- Joins a robot's upper-arm tube to a joint housing, so that a fitter can part them from outside.
- Datum: the housing's rim, z = 0, in mm; z runs into the tube.
- Housing: rim 115.2 outside; recess 110 across and 6 deep. Its floor is a ledge 1.3 wide and ten bosses 6.8 wide, with M4 threads on a 98 circle, every 30° except at 0° and 180°.
- A 3.4 hole in the recess's wall, at 0° and z −3, takes an M3 screw that sets the angle.
- Tube: aluminium, 86 outside, end face at z 3.5, bored to 80 for 23. A 5 mm dowel hole at 180°, 11 from its end.
- Tube and housing must stay aligned in angle.
- Wires pass through the middle.
- Worst load: 354 N m of bending.
- Two per arm, 4,000 a year.

The flange has one seat at each end and a ring of screws between. All of it is round, so it is turned from thick 6061-T6 tube, which leaves the middle open for wires, and then drilled.

A pilot of 109.86 mm fits the recess. The flange bears on the recess's floor alone: its collar, 115.2 mm across, stays 0.2 mm above the rim. If the collar touched first, the screws would bend it. Ten 4.5 mm holes lie outside the tube, so a spanner reaches every screw. With none at 0° and 180°, bending toward 0° puts 354 × 0.87 / (4 × 0.049) = 1.6 kN on the worst one.

A spigot of 79.88 mm is bonded 22 mm deep into the tube. With 3 mm of wall it sees 354,000 / 13,400 = 26 MPa, and the bond about 3 MPa. A pressed dowel through both holds the angle and backs the adhesive. On the housing's side an M3 thread at 0° takes the screw that sets the angle.

The part in OpenSCAD (millimetres):

```openscad
// Tube flange. gear_d is also the recess's diameter.

$fn = 180;
eps = 0.01;

SEAM_PLAY = 0.14;  // flanges in their seams, on the diameter
BOND = 0.06;  // the adhesive's gap all round the spigot, so twice this on the diameter
DOWEL_TIGHT = 0.02;
LEAD = 0.5;  // lead-in chamfer
PITCH = 0.5;  // M3
TAP_DRILL = 2.5;  // M3
CLEAR = 4.5;  // M4
SEAM_RECESS = 6;  // the flange's pilot lies this deep in the housing
BRANCH_UNDER = 0.8;  // the housing's rim is this much smaller across than d
d = 116;
seam_places = 12;
seam_circle = 98;
gear_d = 110;
ALIGN_THREAD = 5.5;
UPPER_SEAT = 80;
UPPER_COLLAR = 3.5;
COLLAR_GAP = 0.2;  // the flange seats on the recess's floor alone, and its collar clears the housing's rim
LAP = 22;  // bonded length in each tube end
LAP_PIN = [5, 10];  // a flush dowel through tube and spigot holds the angle and backs the bond

pilot = (gear_d - SEAM_PLAY) / 2;
collar = (d - BRANCH_UNDER) / 2;
spigot = UPPER_SEAT / 2 - BOND;
bore = spigot - 3;
top = UPPER_COLLAR + LAP;

// A place on a cylinder, its z pointing outward.
module radial(r, degrees, z) {
    rotate([0, 0, degrees]) translate([r, 0, z]) rotate([0, 90, 0]) children();
}

// What a blind tapped hole takes away, from z = 0 down.
module tapped(size, thread) {
    core = TAP_DRILL / 2;
    deep = thread + 2 * PITCH;
    rotate_extrude()
        polygon([
            [0, -deep - core * tan(31)], [core, -deep], [core, -thread],
            [size / 2, -thread], [size / 2, 0], [0, 0]
        ]);
}

module tube_flange_profile() {
    polygon([
        [bore, 1 - SEAM_RECESS], [bore + 1, -SEAM_RECESS],
        [pilot - LEAD, -SEAM_RECESS], [pilot, LEAD - SEAM_RECESS],
        [pilot, COLLAR_GAP],
        [collar - 0.3, COLLAR_GAP], [collar, COLLAR_GAP + 0.3],
        [collar, UPPER_COLLAR - 1], [collar - 1, UPPER_COLLAR],
        [spigot, UPPER_COLLAR],
        [spigot, top - 1], [spigot - 1, top],
        [bore + LEAD, top], [bore, top - LEAD]
    ]);
}

module seam_holes() {
    for (k = [0 : seam_places - 1])
        if (k % (seam_places / 2) != 0)
            rotate([0, 0, k * 360 / seam_places])
                translate([seam_circle / 2, 0, -SEAM_RECESS - eps])
                    cylinder(d = CLEAR, h = SEAM_RECESS + UPPER_COLLAR + 2 * eps);
}

module lap_hole() {
    translate([0, 0, 1 - LAP_PIN[1]])
        cylinder(d = LAP_PIN[0] - DOWEL_TIGHT, h = LAP_PIN[1]);
}

difference() {
    rotate_extrude() tube_flange_profile();
    seam_holes();
    radial(UPPER_SEAT / 2, 180, UPPER_COLLAR + LAP / 2) lap_hole();
    radial(gear_d / 2, 0, -SEAM_RECESS / 2) tapped(3, ALIGN_THREAD);
}
```
